Seal needed between a plastic outlet housing and the flat aluminium cover of a busway, to IP54. Coordinates are from the centre of the opening in the cover.

The opening is 45 x 190 with 3.5 corner radii, widened to 67 over a length of 45.4 at y ±64.5. The housing's rim is 88 x 220 outside. Four round feet, 9 in diameter, stand on the cover at x ±30, y ±96 and hold the housing's underside 1.4 above it; a screw passes down through each, and the shoulders round the feet should seal too. Two flush rivets in the cover, heads 8.8, at x ±30, y 0, fall inside the rim and are possible leaks. Aim for 25 to 40% squeeze. The seal is stuck to the cover before the housing goes on. 3,000 a year.

A narrow frame would seal the rim but leave the screws and the two rivets inside it unsealed. I make one pad under the whole housing, die-cut from self-adhesive closed-cell EPDM foam.

It is 2 thick and the feet stop it at 1.4, a squeeze of 30%. Outside it measures 89 x 221, so the rim still lands on foam if the pad is stuck down up to 0.5 off.

The middle is cut to the cover's opening, wide parts included. Four 10 mm holes let the 9 mm feet through to the cover itself. The narrowest foam left, between a hole and the opening, is 3.4 wide. The pad runs unbroken over the two rivets.

CAD program (OpenSCAD, mm):

```openscad
// Base gasket. A pad under the whole base, at its free thickness: it seals the rim, the screw wells and the two rivets that it covers

$fn = 96;

SIDES = [-1, 1];
TAB_PITCH = 43;
EARTH_Y = 1.5 * TAB_PITCH;  // from the opening's centre to the middle of each wide part
WINDOW_W = 45;
WINDOW_L = 190;
WINDOW_R = 3.5;
GASKET_R = 2;
BASE_W = 88;
BASE_L = 220;
BASE_GASKET_W = BASE_W + 1;
BASE_GASKET_L = BASE_L + 1;
BASE_GASKET_T = 2;
BASE_GASKET_HOLE = 10;
CELL_WALL = 1.8;
CELL_PLAY = 0.3;
CELL_L = TAB_PITCH - CELL_WALL;
BAY_W = 67;  // width of the opening's two wide parts
BAY_L = CELL_L + 2 * (CELL_WALL + CELL_PLAY);
WELL_X = 30;
WELL_Y = 96;
WELL_SPOTS = [for (across = SIDES, along = SIDES) [across * WELL_X, along * WELL_Y]];

module rounded_rectangle(width, length, radius) {
    offset(r = radius)
        square([width - 2 * radius, length - 2 * radius], center = true);
}

// The cover's opening: a long strip, with a wider bay across it toward each end
module window_plan() {
    rounded_rectangle(WINDOW_W, WINDOW_L, WINDOW_R);
    for (side = SIDES)
        translate([0, side * EARTH_Y])
            rounded_rectangle(BAY_W, BAY_L, WINDOW_R);
}

module gasket() {
    linear_extrude(height = BASE_GASKET_T)
        difference() {
            rounded_rectangle(BASE_GASKET_W, BASE_GASKET_L, GASKET_R);
            window_plan();
            for (spot = WELL_SPOTS)
                translate(spot)
                    circle(d = BASE_GASKET_HOLE);
        }
}

gasket();
```
